The tool flange of a welding robot turns in a crossed roller bearing at the front of the wrist. This part holds the bearing's outer ring in place and carries the seal that keeps grease in and spatter out.

From the bearing's front face, toward the tool:

- Bearing: outer ring 90 mm, standing 2 mm proud of the wrist's face.
- Wrist: 110 mm outside, eight M4 threads on a 100 mm circle.
- Seal: 72 x 86 x 7, running on a 72 mm journal between 2 and 14 mm.
- The flange widens to 80 mm at 14 mm and turns there, so nothing may stand past 13.5 mm.
- The clamping force must always reach the ring.
- Tipping moment about 10 N m. Keep the weight down, since it hangs at the end of the arm.
- 800 a year.

Weight counts here and the load is light: 10 N m on eight screws adds at most 4 × 10 / (8 × 0.1) = 50 N to one of them. So it is 6061-T6, turned from tube, drilled and anodised black.

An inner land from 80 to 90 mm presses on the bearing's outer ring. The rim outside it reaches back 1.7 mm over the ring, which centres the cover on the bearing itself, and the seal with it. The ring stands 2 mm proud, so 0.3 mm stays open at the rim. All the screws' force therefore goes into the ring; sealant fills the gap.

The seal sits in an 86 mm bore against a shoulder at 4 mm. The cover ends at 13 mm, 1 mm short of the turning flange. The M4 heads are sunk 4 mm, flush with the front. Their 8 mm counterbores leave 3 mm of wall to the seal and 1 mm to the outside.

The model, in build123d:

```python
"""J6 bearing cover."""

import math
from typing import NamedTuple
from build123d import *

LEAD = 0.5  # lead-in of seats and spigots
REAM_OVER = 0.55  # a reamed hole is drilled so much deeper
STAND_OFF = 0.3  # left between two pieces that clamp a bearing ring, so that they always bear on the ring
PIPE = 13.157  # 1/4 pipe thread of the grease and air ports
PITCH = {3: 0.5, 4: 0.7, 5: 0.8, 6: 1, 8: 1.25, 10: 1.5, 12: 1.75, PIPE: 1.337, 14: 1, 16: 1, 20: 1.5, 24: 1.5, 25: 1.5, 50: 1.5}
CLEARANCE = {3: 3.4, 4: 4.5, 5: 5.5, 6: 6.6, 8: 9, 10: 11, 12: 13.5}
CAP_HEAD = {3: (5.5, 2.5), 4: (7, 3), 5: (8.5, 4), 6: (10, 5), 8: (13, 6), 10: (16, 8), 12: (18, 10)}  # ISO 4762: diameter, key


def top(z, x=0, y=0):
    return Pos(x, y, z)


def front(x, y=0, z=0):
    return Plane((x, y, z), (0, 1, 0), (1, 0, 0)).location


def polar(radius, angle, x=0, y=0):
    return x + radius * math.cos(math.radians(angle)), y + radius * math.sin(math.radians(angle))


def circle_of(at, pcd, angles, start=0):
    """Places on a pitch circle: so many at even steps, or at the angles listed."""
    angles = [k * 360 / angles for k in range(angles)] if isinstance(angles, int) else angles
    return [at * Pos(*polar(pcd / 2, start + a)) for a in angles]


def heading_at(a, p, b):
    """The direction at p of the arc through three points."""
    return ((b - p).normalized() * (p - a).length + (p - a).normalized() * (b - p).length).normalized()


def arcs_meet(a, s, b, t):
    """Where two tangent arcs meet that leave a along s and reach b along t, and their direction there."""
    along, bent = (b - a).dot(s + t), 2 * (1 - s.dot(t))
    reach = (b - a).length ** 2 / (along + math.sqrt(along ** 2 + bent * (b - a).length ** 2))
    return (a + b + (s - t) * reach) / 2, (b - a - (s + t) * reach).normalized()


def flowing(points, inset):
    """Tangent arcs through the points, two between each pair."""
    points = [Vector(p) for p in points]
    after = points[1:] + points[:1]
    ways = [heading_at(a, p, b) for a, p, b in zip(points[-1:] + points, points, after)]
    edges, inward = [], lambda p, way: p + Vector(-way.Y, way.X) * inset
    for a, b, s, t in zip(points, after, ways, ways[1:] + ways[:1]):
        joint, way = arcs_meet(a, s, b, t)
        edges += [Edge.make_tangent_arc(inward(a, s), s, inward(joint, way)), Edge.make_tangent_arc(inward(joint, way), way, inward(b, t))]
    return edges


def taut(circles, inset):
    """Arcs and tangents round the circles; a negative radius makes a hollow."""
    centres, radii = [Vector(u, v) for u, v, _ in circles], [r - inset for _, _, r in circles]
    if len(circles) == 1:
        return [Edge.make_circle(radii[0], Plane(centres[0]))]
    edges, pairs = [], list(zip(centres, radii, centres[1:] + centres[:1], radii[1:] + radii[:1]))
    normals = [math.degrees(math.atan2((b - a).Y, (b - a).X) - math.acos((r - s) / (b - a).length)) for a, r, b, s in pairs]
    for (a, r, b, s), come, go in zip(pairs, normals[-1:] + normals, normals):
        sweep = (go - come) % 360 - (360 if r < 0 else 0)
        arc = [a + Vector(*polar(r, come + sweep * f)) for f in (0, 0.5, 1)]
        edges += [Edge.make_three_point_arc(*arc), Edge.make_line(arc[2], b + Vector(*polar(s, go)))]
    return edges


def outline(shape, inset=0.0):
    """A face, drawn anticlockwise through points (u, v) or round circles (u, v, radius)."""
    return Face(Wire((flowing if len(shape[0]) == 2 else taut)(shape, inset)))


def broken(steps, edge=LEAD):
    """A turned outline of (diameter, z), anticlockwise, with a chamfer on each square outside corner."""
    points, out = [Vector(d / 2, z) for d, z in steps], []
    for a, p, b in zip(points[-1:] + points, points, points[1:] + points[:1]):
        come, go = p - a, b - p
        size = min(edge, 0.4 * come.length, 0.4 * go.length)
        out += [p - come.normalized() * size, p + go.normalized() * size] if p.X > 0 and come.normalized().cross(go.normalized()).Z > 0.99 else [p]
    return [(round(2 * p.X, 3), round(p.Y, 3)) for p in out]


def section(steps):
    """The half section of a round piece, from (diameter, z), to revolve about Z."""
    return Face(Wire.make_polygon([(d / 2, 0, z) for d, z in steps]))


def round_body(at, steps):
    """A solid of revolution on a face, from its (diameter, z) steps."""
    return Solid.revolve(section([(0, steps[0][1]), *[s for s in steps if s[0]], (0, steps[-1][1])]), 360, Axis.Z).moved(at)


class Seat(NamedTuple):
    """A round seat or spot face, cut down to the floor `at`; `fit` seats are finished to H7 and get a lead-in at their mouth."""
    name: str
    at: Location
    d: float
    height: float
    fit: bool = False

    def solids(self):
        mouth = [(self.d, self.height - LEAD), (self.d + 2 * LEAD, self.height)] if self.fit else [(self.d, self.height)]
        return [round_body(self.at, [(self.d, 0), *mouth])]


class Flat(NamedTuple):
    """A face milled down to `at`, inside an outline."""
    name: str
    at: Location
    shape: list
    height: float

    def solids(self):
        return [Solid.extrude(outline(self.shape), (0, 0, self.height)).moved(self.at)]


class Holes(NamedTuple):
    """Holes that are drilled, tapped or reamed to a depth below each of their places."""
    name: str
    places: list
    d: float
    depth: float
    kind: str = "drill"
    point: float = 140

    def drill(self):
        """Size and depth of the drilling."""
        if self.kind == "tap":
            return round(round((self.d - PITCH[self.d]) * 20) / 20, 2), self.depth + 2 * PITCH[self.d]
        return (self.d - 0.2, self.depth + REAM_OVER) if self.kind == "ream" else (self.d, self.depth)

    def solids(self):
        d, depth = self.drill()
        steps = [(0, -depth - d / 2 * math.tan(math.radians(90 - self.point / 2))), (d, -depth), *([(d, -self.depth), (self.d, -self.depth)] if d != self.d else []), (self.d, 0)]
        return [round_body(at, steps) for at in self.places]


class Screws(NamedTuple):
    """A set of screws: their places are the seats of the heads, and they clamp `grip` before their thread begins."""
    d: int
    length: int
    grip: float
    places: list
    head: str = "ISO4762"
    grade: str = ""

    def mouths(self):
        return [at * Pos(0, 0, -self.grip) for at in self.places]

    def tapped(self, name):
        return Holes(name, self.mouths(), self.d, self.length - self.grip + 1.5 * PITCH[self.d] + 0.2, "tap")

    def cleared(self, name):
        return Holes(name, self.places, CLEARANCE[self.d], self.grip + 0.5)

    def spot_faces(self, name, d, height):
        return [Seat(name, at, d, height) for at in self.places]

    def on_washers(self, t):
        """The same set with a washer under each head."""
        return self._replace(grip=self.grip + t, places=[at * Pos(0, 0, t) for at in self.places])

    def seen_from(self, at):
        """The same set in the coordinates of a piece that stands at `at`."""
        return self._replace(places=[at.inverse() * p for p in self.places])

    def points(self, at):
        return [(p.position.X, p.position.Y) for p in self.seen_from(at).places]


def machine(cuts):
    """Takes the features off the part that is being built."""
    for flat in [cut for cut in cuts if isinstance(cut, Flat)]:
        add(flat.solids(), mode=Mode.SUBTRACT)
    for kind in (Seat, Holes):
        if tools := [solid for cut in cuts if isinstance(cut, kind) for solid in cut.solids()]:
            add(tools, mode=Mode.SUBTRACT)


WRIST_D = 110
WRIST_FRONT = 79
WRIST_FACE = WRIST_FRONT - 2  # the J6 bearing stands out of it, and centres its cover
J6_BEARING = (60, 90, 13)
J6_SEAL = (72, 86, 7)
J6_COVER_T = 13
J6_COVER_SCREWS = Screws(4, 20, WRIST_FRONT + 9 - WRIST_FACE, circle_of(front(WRIST_FRONT + 9), 100, 8, 22.5))
J6_FACE = front(WRIST_FRONT)
BACKLASH = 0.04


def flank(module, teeth, radius, shift=0.0, backlash=BACKLASH):
    """Half the angle of an involute tooth at a radius."""
    involute, base = lambda a: math.tan(a) - a, module * teeth / 2 * math.cos(math.radians(20))
    return math.degrees((math.pi / 2 + 2 * shift * math.tan(math.radians(20)) - backlash) / teeth + involute(math.radians(20)) - involute(math.acos(min(1, base / radius))))


def tooth_gaps(module, teeth):
    """The gaps of a spur gear that has a tooth on X."""
    pitch, half = module * teeth / 2, 180 / teeth
    radii = [max(pitch - module, pitch * math.cos(math.radians(20))), pitch, pitch + 1.1 * module]
    low, high = [[Vector(*polar(r, half + side * (half - flank(module, teeth, r)))) for r in radii] for side in (-1, 1)]
    root = Edge.make_three_point_arc(high[0], polar(pitch - 1.25 * module, half), low[0])
    rim = Edge.make_three_point_arc(low[2], polar(radii[2], half), high[2])
    gap = Face(Wire([Edge.make_three_point_arc(*low), rim, Edge.make_three_point_arc(*high[::-1]), root]))
    return [gap.rotate(Axis.Z, 2 * half * k) for k in range(teeth)]


def counterbored(screws, name, height):
    return [*screws.spot_faces(name, CAP_HEAD[screws.d][0] + 1, height), screws.cleared(name)]


J6_SEAL_Z, J6_COVER_RIM = 4, WRIST_FACE + STAND_OFF - WRIST_FRONT
J6_COVER = broken([(80, 0), (J6_BEARING[1], 0), (J6_BEARING[1], J6_COVER_RIM), (WRIST_D, J6_COVER_RIM), (WRIST_D, J6_COVER_T), (J6_SEAL[1], J6_COVER_T), (J6_SEAL[1], J6_SEAL_Z), (80, J6_SEAL_Z)], 0.4)
J6_COVER_CUTS = counterbored(J6_COVER_SCREWS.seen_from(J6_FACE), "screw seats", 5)
profile = J6_COVER
cuts = J6_COVER_CUTS
gear = None
groove = None

with BuildPart() as piece:
    revolve(section(profile), Axis.Z)
    if groove:
        d, z0, z1 = groove
        revolve(section([(d, z0), (2 * d, z0), (2 * d, z1), (d, z1)]), Axis.Z, mode=Mode.SUBTRACT)
    if gear:
        module, teeth, z0, z1 = gear
        add([Solid.extrude(gap, (0, 0, z1 - z0)).moved(top(z0)) for gap in tooth_gaps(module, teeth)], mode=Mode.SUBTRACT)
    machine(cuts)

result = piece.part
```
